A drone's canopy has a hatch in its flat top, and a satellite antenna stands up through it. This lid closes the hatch, seals round the antenna, and carries the screws that hold the whole cover down. Origin on the craft's axis, 2 mm above the canopy's top; x to the nose.
- Flat top: x −200 to 156, half-width 103. Hatch: x −168 to 98, half-width 70.
- A 3 mm foam gasket lies under the lid's rim and must be squeezed by just 1 mm.
- Posts under the canopy take four M4 thumb screws at (±112, ±50). Each screw is 20 mm long, waisted for 13 mm under its head, and must stay in the lid when it is undone. A nylon sealing washer, 12 mm across and 1 mm thick, lies under each head.
- Antenna: 44 mm across at (−140, 0). It stays on its mast, and the cover must lift off over it without tools.
- Rain; 100 a year.

A groove inside a collar, a hollow dome and screw seats in one piece would need a costly mould for 100 lids a year. Nylon powder printing in PA12 makes them without tooling.

The lid reaches from x −184 to 145. A flat rim, 10 mm wide, presses on the gasket, and a low dome with a 1.6 mm wall sheds water.

At each screw a raised seat stands 8.5 mm above the rim's underside. Below it a 10 mm foot reaches 2 mm down to the canopy. The foot takes the screw's force and stops the gasket at 1 mm of squeeze. A 5 mm bore at the top of the seat takes a threaded insert 4 mm long. The screw is run through it once and then hangs by its waist. Its hole opens inside the gasket, so the washer on the seat has to keep the rain out there.

The antenna's collar has 0.6 mm of play all round. Its groove leaves 2.55 mm for a 3 mm O-ring, which is 15 % of squeeze, and the lid can still slide up off the antenna.

CAD program (FreeCAD, mm):

```python
"""Top panel. z = 0 is the rim's underside, 2 mm above the canopy's top."""

import FreeCAD as App
import Part
from FreeCAD import Vector

CLEAR = {2.5: 2.7, 3: 3.4, 4: 4.5, 5: 5.5, 6: 6.6}
INSERT_D = 5
PANEL_ROWS = [(0, 145, -184, 94, 110, 0.90, 0.63), (5, 107, -146, 69, 74, 0.82, 0.61), (8, 69, -108, 44, 38, 0.74, 0.59), (9.5, 31, -70, 19, 2, 0.66, 0.57)]
PANEL_EDGE, PANEL_WALL, PANEL_RIM, GASKET_T, GASKET_SQUEEZE = 3, 1.6, 10, 3, 1
CANOPY_POSTS = [(112, 50), (112, -50), (-112, 50), (-112, -50)]
PANEL_SEAT = 8.5
PANEL_INSERT_L = 4
COLLAR_SEAL_Z = 6
COLLAR_GROOVE = (2.55, 3.9)
GNSS_X = -140
GNSS_D = 44


def quarter(start, corner, end, fullness):
    """A quarter of an oval; a fullness of 0.55 is elliptic, 1 nearly square."""
    curve = Part.BezierCurve()
    curve.setPoles([start, start + (corner - start) * fullness, end + (corner - end) * fullness, end])
    return curve.toShape()


def oval(z, nose, tail, half, widest, front, rear):
    at = lambda x, y: Vector(x, y, z)
    return Part.Wire([quarter(at(tail, 0), at(tail, -half), at(widest, -half), rear), quarter(at(widest, -half), at(nose, -half), at(nose, 0), front),
                      quarter(at(nose, 0), at(nose, half), at(widest, half), front), quarter(at(widest, half), at(tail, half), at(tail, 0), rear)])


def inset(row, by):
    z, nose, tail, half, *rest = row
    return (z, nose - by, tail + by, half - by, *rest)


foot = PANEL_ROWS[0]
panel = Part.Face(oval(*foot)).extrude(Vector(0, 0, PANEL_EDGE))
panel = panel.fuse(Part.makeLoft([oval(row[0] + PANEL_EDGE, *row[1:]) for row in PANEL_ROWS], True, False, False, 8))
hollow = [(row[0] + PANEL_EDGE - PANEL_WALL, *row[1:]) for row in (inset(foot, PANEL_RIM), *PANEL_ROWS[1:])]
panel = panel.cut(Part.Face(oval(*hollow[0])).extrude(Vector(0, 0, -PANEL_EDGE)))
panel = panel.cut(Part.makeLoft([oval(*row) for row in hollow], True, True))

# raised seats of the thumb screws, with feet that limit the gasket's squeeze
squeezed = GASKET_T - GASKET_SQUEEZE
for x, y in CANOPY_POSTS:
    panel = panel.fuse(Part.makeCylinder(7, PANEL_SEAT, Vector(x, y, 0)))
    panel = panel.fuse(Part.makeCylinder(5, squeezed, Vector(x, y, -squeezed)))
    panel = panel.cut(Part.makeCylinder(INSERT_D / 2, PANEL_INSERT_L + 1, Vector(x, y, PANEL_SEAT - PANEL_INSERT_L - 1)))
    panel = panel.cut(Part.makeCylinder(CLEAR[4] / 2, 40, Vector(x, y, -20)))

# collar round the satellite antenna
panel = panel.fuse(Part.makeCylinder(GNSS_D / 2 + 4.2, 10.5, Vector(GNSS_X, 0, 0)))
panel = panel.cut(Part.makeCylinder(GNSS_D / 2 + 0.6, 40, Vector(GNSS_X, 0, -20)))
# groove for its O-ring
panel = panel.cut(Part.makeCylinder(GNSS_D / 2 + COLLAR_GROOVE[0], COLLAR_GROOVE[1], Vector(GNSS_X, 0, COLLAR_SEAL_Z - COLLAR_GROOVE[1] / 2)))

result = panel.removeSplitter()
Part.show(result)
```
